Holds an aerial block beside the tail rotor's bearing case on a small helicopter. Datum: the forward of two M5 screws in the case's flat underside. The second screw is 16 mm aft.

- The same screws hold a stone guard under the bracket, so it is clamped between two flat faces.
- The case is 44 mm wide, centred on the screws.
- The block's mounting face is vertical, 47 mm to the left. Its M4 screws enter from the left at (aft, down) = (32, 38), (32, 16) and (-16, 16) mm.
- A control lever swings just under the case. Its tip comes within 17 mm ahead of the datum, between 8 mm right and 18 mm left.
- Load: two whip aerials of 35 g, 545 mm long, in rotor wash.
- 200 a year.

Two flat faces at a right angle make this a single bend in 3 mm 5052 sheet, which folds without cracking. The blank is laser-cut, bent, then drilled in a jig, so that both hole groups are true to each other.

The top flange lies under the case and runs 25 mm past its side. There it turns down into a leg 46 mm deep, whose outer face lies at 47 mm. The bracket is 62 mm long, enough to surround all three block screws.

A corner of the flange is cut away up to 7 mm ahead of the front screw. That leaves 10 mm to the lever's tip; a full flange would lie in its path.

Three millimetres of soft sheet would hold only four turns of M4. The leg therefore has 5.4 mm holes for clinch nuts, which also spare the fitter from holding nuts behind it.

CAD program (build123d, mm):

```python
"""Aerial bracket. Lies between tail case and stone guard; its leg carries the aerial block.
Drawn in the helicopter's coordinates: +x is left, +y aft, +z up, and the brief's datum lies at (0, 1824, 478)."""

import math
from build123d import *

Z = Vector(0, 0, 1)
CUT = Mode.SUBTRACT
CLEAR = {3: 3.4, 4: 4.5, 5: 5.5, 6: 6.6, 8: 9, 10: 10.5}
CLINCH_NUT = {4: (5.4, 7.9, 2), 5: (6.4, 8.7, 2), 6: (8.7, 11, 4)}
BOOM_END = (1700, 42, 56, 536)
PLATE_T = 3
BELT_SHIM_T = 3
TAIL_CASE = (22, BOOM_END[0] + BELT_SHIM_T, 1850, 478, 582)  # half width, front, back, bottom, top
AERIAL_AT = (47, 1834, 452)
AERIAL_SCREWS = (1824, 1840)
BLOCK_SCREWS = [(22, -12), (22, 10), (-26, 10)]


def top(z):
    """Sketch plane with x, y; it extrudes upward."""
    return Plane.XY.offset(z)


def side(x):
    """Sketch plane with y, z; it extrudes toward +x."""
    return Plane.YZ.offset(x)


def front(y):
    """Sketch plane with x, z; it extrudes toward the nose."""
    return Plane.XZ.offset(-y)


def rounded(points, radii, closed):
    """Lines through the points, with an arc of the given radius at each corner."""
    stops, edges = [], []
    for k, (p, r) in enumerate(zip(points, radii)):
        if r and (closed or 0 < k < len(points) - 1):
            a, b = (points[k - 1] - p).normalized(), (points[(k + 1) % len(points)] - p).normalized()
            half = math.acos(a.dot(b)) / 2
            stops.append((p + a * (r / math.tan(half)), p + (a + b).normalized() * (r / math.sin(half) - r), p + b * (r / math.tan(half))))
        else:
            stops.append((p,))
    for k, stop in enumerate(stops):
        if len(stop) == 3:
            edges.append(Edge.make_three_point_arc(*stop))
        following = stops[(k + 1) % len(stops)][0]
        if (closed or k < len(stops) - 1) and (following - stop[-1]).length > 1e-6:
            edges.append(Edge.make_line(stop[-1], following))
    return Wire(edges)


def outline(plane, *corners):
    """A polygon of corners (u, v) or (u, v, radius)."""
    if sum(a[0] * b[1] - a[1] * b[0] for a, b in zip(corners, corners[1:] + corners[:1])) < 0:
        corners = corners[::-1]
    return plane * Face(rounded([Vector(c[0], c[1]) for c in corners], [c[2] if len(c) > 2 else 0 for c in corners], True))


def discs(plane, d, *centres):
    with BuildSketch(plane) as sketch:
        with Locations(*(centres or [(0, 0)])):
            Circle(d / 2)
    return sketch.sketch


def folded(plane, t, *path):
    """The section of a strip, t thick, along a middle line of corners (u, v) or (u, v, radius); bends have t inside unless given."""
    points, left, right = [Vector(c[0], c[1]) for c in path], [], []
    for k, p in enumerate(points):
        a = (p - points[k - 1] if k else points[1] - p).normalized()
        b = (points[k + 1] - p).normalized() if k < len(path) - 1 else a
        out = Z.cross(a + b) * (t / 2 / (1 + a.dot(b)))
        r, turn, bend = path[k][2] if len(path[k]) > 2 else 1.5 * t, math.copysign(t / 2, a.cross(b).Z), 0 < k < len(path) - 1
        left.append(((p + out).X, (p + out).Y, bend * (r - turn)))
        right.append(((p - out).X, (p - out).Y, bend * (r + turn)))
    return outline(plane, *left, *right[::-1])


def drill(plane, d, depth, *centres):
    """Holes from a sketch plane: along its normal, or against it if depth is negative."""
    extrude(discs(plane, d, *centres), depth, mode=CUT)


(x, y, z), level = AERIAL_AT, TAIL_CASE[3] - PLATE_T / 2
with BuildPart() as bracket:
    extrude(folded(front(y + 29), PLATE_T, (-14, level), (x - PLATE_T / 2, level), (x - PLATE_T / 2, z - 20)), 62)
    extrude(outline(top(level - 2), (-20, y - 40), (28, y - 40), (28, y - 17, 6), (-20, y - 17)), 4, mode=CUT)
    drill(top(level + 2), CLEAR[5], -4, *[(0, at) for at in AERIAL_SCREWS])
    drill(side(x), CLINCH_NUT[4][0], -PLATE_T, *[(y + u, z + v) for u, v in BLOCK_SCREWS])

result = bracket.part
```
